- A forklift's load wheel needs its hub: it carries a pressed-on tyre and turns on a fixed axle.
- Datum: the tyre's inner side face, measured outward along the axle, mm.
- Tyre: steel band of 165.1 bore, 102 wide, starting at 0.
- Bearings: two 6210 (50 x 90 x 20), at 11 to 31 and 61 to 81. A spacer joins their inner rings.
- The axle's collar, 78 across with a weld round it, reaches to 6.
- The axle's end washer and bolt head reach to 97.
- A dust cap closes the outer end: three M6 screws on a 124 circle.
- Load: 17 kN radial at the tyre's middle, up to 1.5 m/s on a 254 tyre.
- Indoor concrete, dust, floor joints.
- Quantity: 300 a year.

Everything here is round, so the hub is turned from a sawn slug of C45. The outside is 165.18 mm, 0.08 over the tyre's bore, and knurled so that the pressed tyre cannot creep.

Inside, a rib 30 mm wide and 82 mm in bore stands between the bearing seats. Its 4 mm shoulders set both outer rings at the spacer's distance. Each bearing enters from its own end.

The tyre's middle lies at 51 mm, so the outer bearing takes 60 % of the load, 10.2 kN. A 6210 carries about 23 kN at rest.

At the inner end a recess 110 mm across and 9 deep clears the axle's collar and weld. The hub is 98 mm long: the bolt head stays 1 mm inside, and the cap gets a flat seat within the tyre's width. The M6 holes are 12 deep in a wall nearly 38 mm thick. The finish is blackening, as paint would spoil the fits.

CAD program (CadQuery, mm):

```python
"""Load hub."""

import cadquery as cq

LOAD_HUB_D = 165.1
LOAD_HUB_W = 98
WHEEL_BEARING, WHEEL_BEARING_AT = (50, 90, 20), (11, 61)  # 6210
CAP_PCD = 124
PITCH = {3: 0.5, 4: 0.7, 5: 0.8, 6: 1, 8: 1.25, 10: 1.5, 12: 1.75, 16: 2}


def turned(profile):
    return cq.Workplane("XZ").polyline(profile).close().revolve(360, (0, 0), (0, 1))


def blind(size, start, depth):
    """Blind tapped holes: the thread, and the core hole three pitches further."""
    core, end = size - PITCH[size], start - depth
    floor = end - 3 * PITCH[size]
    return turned([(0, start), (size / 2, start), (size / 2, end), (core / 2, end), (core / 2, floor), (0, floor - 0.3 * core)])


out, seat, rib = LOAD_HUB_D / 2 + 0.04, WHEEL_BEARING[1] / 2 - 0.01, WHEEL_BEARING[1] / 2 - 4
first, second = WHEEL_BEARING_AT[0] + WHEEL_BEARING[2], WHEEL_BEARING_AT[1]

hub = turned([(55, 0), (out - 1, 0), (out, 1), (out, LOAD_HUB_W - 1), (out - 1, LOAD_HUB_W), (seat + 1, LOAD_HUB_W), (seat, LOAD_HUB_W - 1), (seat, second),
              (rib, second), (rib, first), (seat, first), (seat, 10), (seat + 1, 9), (55, 9)])

cap_hole = blind(6, LOAD_HUB_W, 12).translate((CAP_PCD / 2, 0, 0))
for k in range(3):
    hub = hub.cut(cap_hole.rotate((0, 0, 0), (0, 0, 1), 50 + 120 * k))

result = hub
```
